- Carries one petrol engine with its generator in a cargo drone: about 7.5 kg, centre of mass some 115 mm out from the plate.
- Datum: crankshaft axis at the engine's rear face; y across, z up, mm.
- Engine flange: 82 square, four M6 on a 64 square.
- Behind the plate: four rubber mounts, 30 diameter, M8, at y ±75, z -10 and 50.
- Throttle servo: body 40.4 × 20, its shaft at (0, -110), its body from y -30.3 to 10.1; M3 ears at y -34.85 and 14.65, z -115 and -105. The throttle's shaft is at (0, -68).
- Fuel hose at (11, -79), in a grommet for a 12 hole and 4 mm sheet.
- Leads through the plate, over the engine's flange: three from the generator, 100 V, 7 thick, at y -15, -7 and 1, z 49; one to the ignition, 4 thick, at (11, 48).
- A roof opening, 200 wide, reaches z 111.
- 4.6 g in landings, 15 N m of engine torque, constant shaking, oil.
- 40 a year.

In a 4.6 g landing the engine weighs about 340 N and tips the plate with 39 N m. Over mounts 60 mm apart that is roughly 330 N each, 43 mm outside the engine's screws. In 4 mm 6061-T6, with some 48 mm of height working for each mount, I estimate 110 MPa. Shaking is the harder duty and needs a running test.

The plate is laser-cut, 186 mm wide and 195 mm tall. The upper part is a broad band round engine and mounts, with a window in the middle, 44 mm wide and 86 mm tall, that widens to 52 mm above the engine's flange. A narrower foot hangs down for the servo.

The leads pass through the window above the engine's flange. Aircraft practice wants 6 mm between them and a bare edge, or a rubber edge; shaking can chafe them through, close to petrol. A plain 44 × 84 mm window would leave the generator's leads only 3.5 mm at the side and 5.5 mm at the top. So the window is wider up there and reaches z 60, which gives them at least 7 mm all round. That leaves 8 mm of plate above it, and the wider part ends inside the engine's screws, clear of the height that works for each mount.

The flange under the generator's leads is only 4.5 mm away, and no cut in this plate changes that. I ask the generator set's designer for a glued NBR pad on the flange's top, 2 mm thick and 60 mm wide, that stands 2 mm out past the flange's edge on the generator's side. The engine mustn't run without it.

Putting the servo here, on the engine's side of the rubber, means servo and throttle move together, so shaking doesn't work the throttle. The servo drops into a 41 × 20.6 mm opening and screws into M3 threads. Black anodising finishes it.

The part in CadQuery (millimetres):

```python
"""Engine plate, drawn flat: x is the brief's y, and y its z, both from the crankshaft axis. The engine bears on z = 4, the mounts on z = 0."""

import cadquery as cq

ARM_Z = 675  # arm axes above the skids
CLEAR = {3: 3.4, 4: 4.5, 5: 5.5, 6: 6.6, 8: 9}  # clearance holes
ENGINE_Z = 655
ENGINE_PLATE_T = 4
ENGINE_SCREW = 32
MOUNTS = [(y, ARM_Z - ENGINE_Z + z) for y in (-75, 75) for z in (-30, 30)]
THROTTLE_Z = -68
LINK_L = 42
SERVO_Z = THROTTLE_Z - LINK_L
SERVO_L, SERVO_W, SERVO_AXIS = 40.4, 20, 10.1  # standard hobby servo
SERVO_SCREWS = [(y, SERVO_Z + z) for y in (-34.85, 14.65) for z in (-5, 5)]
HOSE_HOLE = 12
HOSE_INLET = (11, -79)


def four(x, y):
    return [(x, y), (-x, y), (-x, -y), (x, -y)]


def rounded_window(x, y, length, width, radius):
    return (
        cq.Workplane("XY")
        .center(x, y)
        .rect(length, width)
        .extrude(ENGINE_PLATE_T)
        .edges("|Z")
        .fillet(radius)
    )


def engine_plate_blank():
    top, low, foot = MOUNTS[1][1] + 18, MOUNTS[0][1] - 18, SERVO_Z - 17
    side = MOUNTS[-1][0] + 18
    return (
        cq.Workplane("XY")
        .polyline([(side, top), (-side, top), (-side, low), (-44, -48), (-44, foot), (24, foot), (44, -48), (side, low)])
        .close()
        .extrude(ENGINE_PLATE_T)
        .edges("|Z")
        .fillet(8)
        .cut(rounded_window(0, 16, 44, 84, 8))
        # wider above the engine's flange, to clear the generator's leads by 7
        .cut(rounded_window(0, 50, 52, 20, 8))
        .cut(rounded_window(SERVO_AXIS - SERVO_L / 2, SERVO_Z, SERVO_L + 0.6, SERVO_W + 0.6, 1))
    )


plate = (
    engine_plate_blank()
    .faces(">Z")
    .workplane(origin=(0, 0, 0))
    .pushPoints(MOUNTS)
    .hole(CLEAR[8])
    .pushPoints(four(ENGINE_SCREW, ENGINE_SCREW))
    .hole(CLEAR[6])
    .pushPoints([HOSE_INLET])
    .hole(HOSE_HOLE)
    .pushPoints(SERVO_SCREWS)
    .hole(3)
)

result = plate
```
